This is the main member of a balanced arm's lower link. It runs from the root pivot to a head that carries a sideways forearm. Distances are from the root pivot, along the link.

- Root fork: a flat plate whose front face is at 90 mm; permanent joint.
- Head pivot: a 39.8 mm hub crosses the member horizontally at 1,200 mm. The head's cheeks stand 96 mm apart, and there is room for 60 mm past the pivot.
- Stop boss: 23.8 mm across, crosses horizontally at 123 mm.
- Two fins stand on top from 625 to 995 mm and take a cylinder's pull.
- A 19 mm hose conduit enters from below at 150 mm and leaves on top at 1,035 mm, leaning 35° from square.
- Loads: 820 N m of torsion, 15 kN of thrust.
- Twist: at most 0.5°.
- 60 a year.

Torsion decides the section, so it is closed and round. An 88.9 x 5 mm tube has a polar moment of 2.33 million mm⁴. Over the 1.11 m from fork to hub, 820 N m turns it 0.28°. A 60.3 mm tube of the same wall would turn 1.0°. The diameter also leaves 3.5 mm to each cheek of the head.

Thrust is mild: 15 kN over 1,318 mm² is 11 MPa.

The tube is S355, sawn to 1,144 mm, and ends 34 mm past the head pivot so that there is wall all round the hub. Hub and boss pass through both walls and can be welded on each side.

The conduit's holes weaken a tube in torsion, so I keep them small. At 35° a 19 mm conduit needs about 27 mm in a 5 mm wall; 32 mm lets it through with a little play. One hole is below and one on top, 885 mm apart.

CAD program (build123d, mm):

```python
"""Link tube. Along z; x is the link's up."""

from build123d import *

LINK_L = 1200
TUBE_D, TUBE_WALL, TUBE_OVER, TUBE_WAYS, TUBE_WAY_D = 88.9, 5, 34, (150, 1035), 32  # it takes the forearm's moment in torsion
FORK_X = 70
FORK_T = 20
HUB_D = 40
BOSS_X = 123
BOSS_D = 24
FRONT = Rot(90, 0, 0)
RIGHT = Rot(0, 90, 0)
LEFT = Rot(0, -90, 0)
REAR = Rot(0, 0, 180) * FRONT
HIGH = (Align.CENTER, Align.CENTER, Align.MAX)


def drill(d, depth, *mouths, point=False):
    """Holes that go in along -z of each mouth; a blind one ends in the drill's point."""
    with Locations(*mouths):
        Cylinder(d / 2, depth, align=HIGH, mode=Mode.SUBTRACT)
        if point:
            with Locations((0, 0, -depth)):
                Cone(0, d / 2, 0.3 * d, align=HIGH, mode=Mode.SUBTRACT)


def lathe(start, outside, inside=(), edge=0.5):
    """Revolves steps about z. Each (d, z) runs at that diameter up to z; outer corners get a lead-in chamfer."""
    def stairs(steps):
        levels = [start, *[z for _, z in steps]]
        return [Vector(d / 2, z) for k, (d, _) in enumerate(steps) for z in levels[k:k + 2]]
    ring, points = stairs(outside) + stairs(inside or [(0, outside[-1][1])])[::-1], []
    for a, b, c in zip(ring[-1:] + ring, ring, ring[1:] + ring[:1]):
        broken = edge and b.X and (b - a).cross(c - b).Z > 0 and min((b - a).length, (c - b).length) > 2.4 * edge
        points += [b + (a - b).normalized() * edge, b + (c - b).normalized() * edge] if broken else [b]
    with BuildSketch(Plane.XZ, mode=Mode.PRIVATE) as half:
        Polygon(*[(p.X, p.Y) for p in points], align=None)
    revolve(half.sketch, Axis.Z)


def tube(d, wall, start, end):
    lathe(start, [(d, end)], [(d - 2 * wall, end)], edge=0)


with BuildPart() as link:
    tube(TUBE_D, TUBE_WALL, FORK_X + FORK_T, LINK_L + TUBE_OVER)
    drill(HUB_D, TUBE_D, Pos(0, TUBE_D / 2, LINK_L) * REAR)
    drill(TUBE_WAY_D, TUBE_D / 2, Pos(-TUBE_D / 2, 0, TUBE_WAYS[0]) * LEFT, Pos(TUBE_D / 2, 0, TUBE_WAYS[1]) * RIGHT)
    drill(BOSS_D, TUBE_D, Pos(0, -TUBE_D / 2, BOSS_X) * FRONT)

result = link.part
```
